- Bring an actuator's quarter turn into a sealed switch box, to work two switch cams and a position indicator on top.
- Heights are from the box's underside.
- Actuator shaft: end at −3 mm, with a slot 4 mm wide and 4 mm deep across it. It may float a little up and down.
- Bushes: 10 mm bore, in the box's floor from 0 to 10 mm and in its screwed lid from 61 to 71 mm. The shaft must be held endwise at the lower one, as the lid comes off for setting.
- Cams: 10.1 mm bore, between 18 and 37 mm, each clamped by an M3 set screw at any angle.
- Indicator: pushed on from above, with a socket 4.2 × 6.3 mm starting at 70 mm.
- Torque: only switch levers and seal friction.
- IP65 at both bushes; 100,000 cycles.
- 3,000 a year.

Both ends run in seals and one is open to damp, so I use 304 bright bar. The ends are turned and the tangs milled, then the shaft is ground to 9.95 mm.

The lower tang is 3.9 mm thick, 6 mm wide and 4 mm long. It reaches 3.4 mm into the actuator's slot. It stays 0.6 mm off the slot's floor, and the shoulder above it 0.6 mm off the shaft end, so the actuator's float can't lift the box shaft.

Two circlip grooves lie just outside the faces of the lower bush and hold the shaft endwise with the lid off. Inside each bush a 7.5 mm groove takes a 1.5 mm O-ring, squeezed by a sixth. Small chamfers lead the ends into the bushes.

Under the cams the shaft is plain and round, so each cam can be clamped at any angle. A second 3.9 × 6 mm tang, 9 mm long with a tapered tip, turns the indicator, which lifts straight off.

CAD program (CadQuery, mm):

```python
"""Box shaft."""

import cadquery as cq

PLAY = 0.05
SLOT = 4
BOX_H = 50
LID_H = 21
SHAFT_D = 10
BUSH_L = 10
TANG_D = 6
TANG_L = 9
SHAFT_R, SHAFT_END, SHAFT_TOP = (SHAFT_D - PLAY) / 2, -2.4, BOX_H + LID_H - 1
SHAFT_PROFILE = [
    (TANG_D / 2, SHAFT_END - SLOT), (TANG_D / 2, SHAFT_END), (SHAFT_R - 0.4, SHAFT_END), (SHAFT_R, SHAFT_END + 0.8),
    (SHAFT_R, SHAFT_TOP - 0.8), (SHAFT_R - 0.4, SHAFT_TOP), (TANG_D / 2, SHAFT_TOP), (TANG_D / 2, SHAFT_TOP + TANG_L - 1.5), (TANG_D / 2 - 1, SHAFT_TOP + TANG_L),
]
SHAFT_GROOVES = [(7.5, BUSH_L / 2, 2), (7.5, SHAFT_TOP - 4.5, 2), (9.6, -0.6, 1.1), (9.6, BUSH_L + 0.6, 1.1)]  # two seals, two circlips


def turned(profile):
    """The profile (radius, height) closed to the Z axis and turned about it."""
    points = [(0, profile[0][1]), *profile, (0, profile[-1][1])]
    return cq.Workplane("XZ").polyline(points).close().revolve(360, (0, 0), (0, 1))


def groove(d, middle, w):
    """The ring to cut for a groove of bottom diameter d and width w."""
    return cq.Workplane("XY", origin=(0, 0, middle - w / 2)).circle(d).circle(d / 2).extrude(w)


def flats(w, h, z0, z1):
    """The waste that cuts a shaft down to w x h between two heights."""
    return cq.Workplane("XY", origin=(0, 0, z0)).circle(w + h).rect(w, h).extrude(z1 - z0)


shaft = turned(SHAFT_PROFILE)
for d, middle, w in SHAFT_GROOVES:
    shaft = shaft.cut(groove(d, middle, w))
for z in (SHAFT_END - TANG_L, SHAFT_TOP):
    shaft = shaft.cut(flats(SLOT - 0.1, SHAFT_D, z, z + TANG_L))

result = shaft
```
